The power transistors of a 52 V motor controller lie above a flat metal land of 24 x 46 mm in a cast cover, which carries their heat away. Board and land stay 1.1 mm apart when the cover is screwed on, give or take the tolerances of a casting. Two pegs, 3 mm thick and 0.7 mm high, stand on the land at 8.5 mm to one side of its middle and 19.5 mm up and down from it. Fill the gap so that heat passes and current doesn't. The cover comes off for repairs, and 40,000 pads are needed a year.

Heat has to cross a gap whose width varies, next to live parts at 52 V. Filled silicone sheet conducts heat, insulates and gives way, and it lets go again when the cover is removed, as a glue would not.

I take sheet 1.5 mm thick. In the 1.1 mm gap it is squeezed by 0.4 mm, about a quarter, so it still touches both sides if the casting is a little low. The pad covers the whole land, 24 x 46 mm with 3 mm corners, because heat flow grows with area.

Two 3 mm holes drop over the pegs and keep the pad in place while the cover is lifted on from below. A flat outline with two holes needs only a steel-rule die.

The part in build123d (millimetres):

```python
"""Thermal pad."""

import math
from functools import cache
from build123d import *

SINK_SIZE = (24, 46, 3)
PAD_T = 1.5
PAD_PEGS = [(-8.5, -19.5), (-8.5, 19.5)]
PAD_PEG_D = 3
CUT = Mode.SUBTRACT
ASIDE = Mode.PRIVATE


def disc(d, *places):
    with BuildSketch(mode=ASIDE) as sketch:
        with Locations(*places or [(0, 0)]):
            Circle(d / 2)
    return sketch.sketch


def oblong(length, width, r=0, *places):
    with BuildSketch(mode=ASIDE) as sketch:
        with Locations(*places or [(0, 0)]):
            RectangleRounded(length, width, r) if r else Rectangle(length, width)
    return sketch.sketch


def pad(sketch, z0, z1, draft=0, blend=0, on=Location(), within=None, mode=Mode.ADD):
    """Extrudes a sketch from z0 to z1, narrowing by the draft; blend rounds the far edges."""
    height, solids = abs(z1 - z0), []
    for face in sketch.faces():
        if draft:
            top = Pos(0, 0, height) * face.outer_wire().offset_2d(-height * math.tan(math.radians(draft)), Kind.INTERSECTION)
            prism = Solid.make_loft([face.outer_wire(), top], ruled=True)
        else:
            prism = extrude(face, height, dir=(0, 0, 1), mode=ASIDE).solid()
        solids.append(prism.fillet(blend, prism.edges().group_by(Axis.Z)[-1]) if blend else prism)
    solids = [on * Pos(0, 0, z0) * (s if z1 > z0 else s.mirror(Plane.XY)) for s in solids]
    add([piece for s in solids for piece in (s & within).solids()] if within else solids, mode=mode)


@cache
def make_thermal_pad():
    with BuildPart() as sheet:
        pad(oblong(*SINK_SIZE), 0, PAD_T)
        pad(disc(PAD_PEG_D, *PAD_PEGS), 0, PAD_T, mode=CUT)
    return sheet.part


result = make_thermal_pad()
```
